- Covers the top strip and left-hand column of an instrument's upper front, and holds its lamps, operate button and badge.
- Positions are (across from the centre line, height above the floor), in mm. Depths are forward of the steel bulkhead behind.
- Bulkhead holes for 4.2 × 16 tapping screws: (−295, 1025), (−295, 1355), (−100, 1355), (25, 1355).
- Circuit board: front face at depth 84, 2.9 mm tapping screws at 54 and 140 across, 1363 and 1387 up.
- At height 1375: 4.9 mm light pipes at 67 and 92 and an 8.9 mm plug at 152, their collars seated at depth 94. An 18 mm button at 122 has its collar's stop at depth 100 and is pressed with 4 N.
- Badge, 41 × 19 × 2: (−289, 1299).
- Room: −345 to 186 across, up to 1406. Other covers fill the area right of −235 below 1329, and the column below 990.5.
- 150 a year; avoid costly tools.

Column and strip are cast as one L-shaped shell, so no seam crosses the visible corner. Poured polyurethane suits 150 a year because its mould is cheap. Walls are about 4 mm, and the part is painted.

The strip has a crease 1,343 mm up. From there its face falls back 18 mm towards the top and 10 mm towards its lower edge. The crease is thus the foremost line, and the casting draws front to back without an undercut. The badge's pocket is sunk along the same direction. In the plain wall it would leave only about 0.5 mm behind the badge, too thin to pour soundly. An oval pad of 52 × 29 mm therefore thickens the wall on its inside, by about 3 mm at the middle, and leaves 3.7 mm behind the whole pocket. The pad's sides run front to back too, so the mould's core draws off it.

The bowed wall gives collars no flat seat. Solid bosses therefore stand behind the openings, 17 mm across for pipes and plug and 36 mm for the button, each ending flat at the depth asked.

The button's hole is 18.6 mm, which leaves 0.3 mm all round, in a dish 30 mm wide at its mouth. Four 8 mm posts carry the board, and four 14 mm bosses take screws from behind. Gaps to the neighbouring covers are 1 to 2.5 mm.

The part in OpenSCAD (millimetres):

```openscad
// Header. x runs across from the centre line and z up from the floor.
// y runs to the rear, with the bulkhead's face at y = 88: a depth in the brief is 88 - y.

$fn = 96;

SIDE = 345;
TOWER = 186;
HEIGHT = 1406;
FRONT = 88;
COLUMN = -237;
WALL = 4;
SEAM = 992;
HEADER = 1330;
CREASE = 1343;
HEADER_BOW = [[COLUMN - 3, -2], [-20, -41], [TOWER - 12, -20], [TOWER, -8]];
COLUMN_BOW = [[-SIDE, 0], [-292, -29], [-246, -44], [COLUMN, -36]];
SETBACK = 34;
LEAN = 18;
PANEL_Z = 1375;
LAMPS = [67, 92];
BUTTON = 122;
PORT = 152;
PANEL_Y = 4;  // face of the header's board
PANEL_SCREWS = [for (x = [54, 140], z = [1363, 1387]) [x, PANEL_Y, z]];
BADGE = [-289, 6, 1299];
BADGE_TURN = 22;
HEADER_BOSSES = [for (p = [[-295, 1025], [-295, 1355], [-100, 1355], [25, 1355]]) [p[0], FRONT, p[1]]];
PILOT = 3.4;
ARC_STEPS = 64;
EPS = 0.01;

function shifted(points, y) = [for (p = points) p + [0, y, 0]];

// The centre of the circle through three points.
function centre(a, b, c) =
    let (u = b - a, v = c - a, d = 2 * (u[0] * v[1] - u[1] * v[0]))
    a + [v[1] * (u * u) - u[1] * (v * v), u[0] * (v * v) - v[0] * (u * u)] / d;

// An arc from a through b to c, bulging to the front.
function arc(a, b, c) =
    let (
        m = centre(a, b, c),
        r = norm(a - m),
        from = atan2(a[1] - m[1], a[0] - m[0]),
        to = atan2(c[1] - m[1], c[0] - m[0])
    )
    [
        a,
        for (k = [1 : ARC_STEPS - 1])
            let (t = from + (to - from) * k / ARC_STEPS)
            m + r * [cos(t), sin(t)],
        c
    ];

// How far forward the header's face is at the lamps, near enough.
function header_face(x) = round(-31 + x * x / 1450);

// Cylinders from the points towards the front.
module drill(points, diameter, depth) {
    for (p = points)
        translate(p)
            rotate([90, 0, 0])
                cylinder(d = diameter, h = depth);
}

// A cover's outline from above: an arc through the points of its bow, a last straight facet, then back to the frame.
module plan(bow, inset, back = 0) {
    move = [0, inset + back];
    first = bow[0] + move + [inset, 0];
    last = bow[3] + move - [inset, 0];
    polygon(concat(
        arc(first, bow[1] + move, bow[2] + move),
        [last, [last[0], 500], [first[0], 500]]
    ));
}

// Extrudes an outline from z, up or down, leaning back on the way.
module rise(z, height, lean = 0) {
    translate([0, 0, z])
        multmatrix([
            [1, 0, 0, 0],
            [0, 1, lean / abs(height), 0],
            [0, 0, sign(height), 0],
            [0, 0, 0, 1]
        ])
            linear_extrude(abs(height))
                children();
}

module body(inset) {
    top = HEIGHT - CREASE - inset;
    top_lean = LEAN * (1 - inset / (HEIGHT - CREASE));
    bow = [
        HEADER_BOW[0] + [-3 * inset, inset],
        HEADER_BOW[1], HEADER_BOW[2], HEADER_BOW[3]
    ];
    difference() {
        union() {
            rise(SEAM + 1 + inset, CREASE - SEAM - 1 - inset) plan(COLUMN_BOW, inset, SETBACK);
            rise(CREASE, top, top_lean) plan(COLUMN_BOW, inset, SETBACK);
            rise(CREASE, top, top_lean) plan(bow, inset);
            rise(CREASE, HEADER - CREASE + inset, 10 * (1 - inset / 13)) plan(bow, inset);
        }
        translate([-400, FRONT + inset, 0])
            cube([800, 1100 - FRONT - inset, 1500]);
    }
}

// The space inside the shell, around the bosses for screws, lamps, port and button and the pad behind the badge.
module room() {
    difference() {
        body(WALL);
        drill(PANEL_SCREWS, 8, 60);
        drill([for (x = [LAMPS[0], LAMPS[1], PORT]) [x, -6, PANEL_Z]], 17, 60);
        drill([[BUTTON, -12, PANEL_Z]], 36, 60);
        drill(shifted(HEADER_BOSSES, 1), 14, 250);
        badge(4, WALL);
    }
}

// A hole through the header's face with a countersunk mouth.
module opening(x, mouth, hole) {
    face = header_face(x);
    translate([x, 0, PANEL_Z])
        rotate([-90, 0, 0])
            rotate_extrude() {
                polygon([
                    [0, face - 20],
                    [mouth / 2, face - 20],
                    [mouth / 2, face],
                    [hole / 2, face + (mouth - hole) / 2],
                    [0, face + (mouth - hole) / 2]
                ]);
                translate([0, -40])
                    square([min(hole, 18.6) / 2, 40]);
            }
}

// An oval recess, its floor turned to the column's face and its wall straight to the front.
// With a margin and set back, it is the pad that keeps a full wall behind the recess.
module badge(margin = 0, back = 0) {
    c = cos(BADGE_TURN);
    s = sin(BADGE_TURN);
    translate(BADGE + [s, c + back, 0])
        multmatrix([
            [c, 0, 0, 0],
            [-s, 0, -1, 0],
            [0, 1, 0, 0],
            [0, 0, 0, 1]
        ])
            linear_extrude(8)
                scale([22 + margin, 10.5 + margin])
                    circle(r = 1);
}

difference() {
    body(0);
    room();
    // pilots for 4.2 mm tapping screws
    drill(shifted(HEADER_BOSSES, EPS), PILOT, 18 + EPS);
    drill(shifted(PANEL_SCREWS, EPS), 2.3, 10 + EPS);
    for (x = LAMPS)
        opening(x, 13, 5);
    opening(PORT, 13, 9);
    opening(BUTTON, 30, 23);
    badge();
}
```
